Ten a year of this one: the fixed half of the passive pivots in a walking exoskeleton. It holds a bought shoulder screw, 10 mm in diameter with a shoulder 40 mm long and an M8 thread of 13 mm beyond it. From the piece's face (z = 0) exactly 30 mm of shoulder must stand out, for the other half to swing on.

The piece is welded into a frame of 42CrMo4, which is then hardened to 30 HRC, with a yield of 750 MPa. A tube of up to 22.2 mm lands on its side, and in some places a 4 mm plate is welded round it at z = 0.

When the ankle meets its stop, 3.2 kN acts across the screw, 5 mm out from the face. The screw has no support at its head end, and must not work loose or bend at its thread.

The screw is a cantilever, so the shoulder itself has to be held, and not only the thread. A socket of 10 mm diameter and 10 mm depth takes the last quarter of the shoulder and leaves 30 mm standing. The shoulder's end clamps on the socket's floor, so the M8 thread behind it only pulls.

The socket's wall sees a mean of 3,200 / (10 × 10) = 32 MPa. The tilt, 32 N m about the socket's middle, adds 192. The peak of 224 MPa is well under the yield of 750.

The length is 26 mm. Socket and screw thread need 23, and the side keeps 23.5 mm between its edges for a 22.2 mm tube. The outside is 20 mm, for 5 mm of wall round the socket. The back edge has a 2 mm chamfer.

It is turned from 42CrMo4 bar, to harden with its frame. The thread is tapped and the socket honed after hardening, as heat would spoil both.

The model, in build123d:

```python
"""Pin boss."""

import math
from collections import namedtuple
from functools import cache
from build123d import *

Z = Vector(0, 0, 1)


def tan(degrees):
    return math.tan(math.radians(degrees))


Bore = namedtuple("Bore", "at along d depth pitch thread reamed", defaults=(0, 0, False))
LEAD_IN = 0.5
PITCH = {3: 0.5, 4: 0.7, 5: 0.8, 6: 1, 8: 1.25}
PIN_D = 10
PIN_SEAT = 10
BOSS_D = 20
PIN_BOSS_L = 26
PIN_BOSS_EDGE = 2


def half_section(profile):
    """Half the section of a round piece, from (radius, z) points."""
    return Plane.XZ * Face(Wire.make_polygon(profile))


def tapped(at, along, d, thread, depth=0, pitch=0):
    pitch = pitch or PITCH[d]
    return Bore(Vector(at), Vector(along), d, depth or thread + 3 * pitch, pitch, thread)


def tap_drill(hole):
    return round((hole.d - hole.pitch) * 10 + 1e-6) / 10


def drill(holes):
    """Cuts drilled and tapped holes, with the drill's point, into the part that is being built."""
    for hole in holes:
        r = (tap_drill(hole) if hole.pitch else hole.d) / 2
        steps = [(hole.d / 2, 0), (hole.d / 2, hole.thread), (r, hole.thread)] if hole.pitch else [(r, 0)]
        section = half_section([(0, 0), *steps, (r, hole.depth), (0, hole.depth + r / tan(59))])
        add(Plane(hole.at, z_dir=hole.along) * Solid.revolve(section, 360, Axis.Z), mode=Mode.SUBTRACT)


def pin_boss_hole(length):
    return tapped((0, 0, -length), Z, 8, length - PIN_SEAT + 2.5)


def pin_boss(length):
    socket = [(0, -PIN_SEAT), (PIN_D / 2, -PIN_SEAT), (PIN_D / 2, -LEAD_IN), (PIN_D / 2 + LEAD_IN, 0)]
    with BuildPart() as boss:
        revolve(half_section([*socket, (BOSS_D / 2 - LEAD_IN, 0), (BOSS_D / 2, -LEAD_IN), (BOSS_D / 2, PIN_BOSS_EDGE - length), (BOSS_D / 2 - PIN_BOSS_EDGE, -length), (0, -length)]), Axis.Z)
        drill([pin_boss_hole(length)])
    return boss.part


@cache
def make_pin_boss():
    return pin_boss(PIN_BOSS_L)


result = make_pin_boss()
```
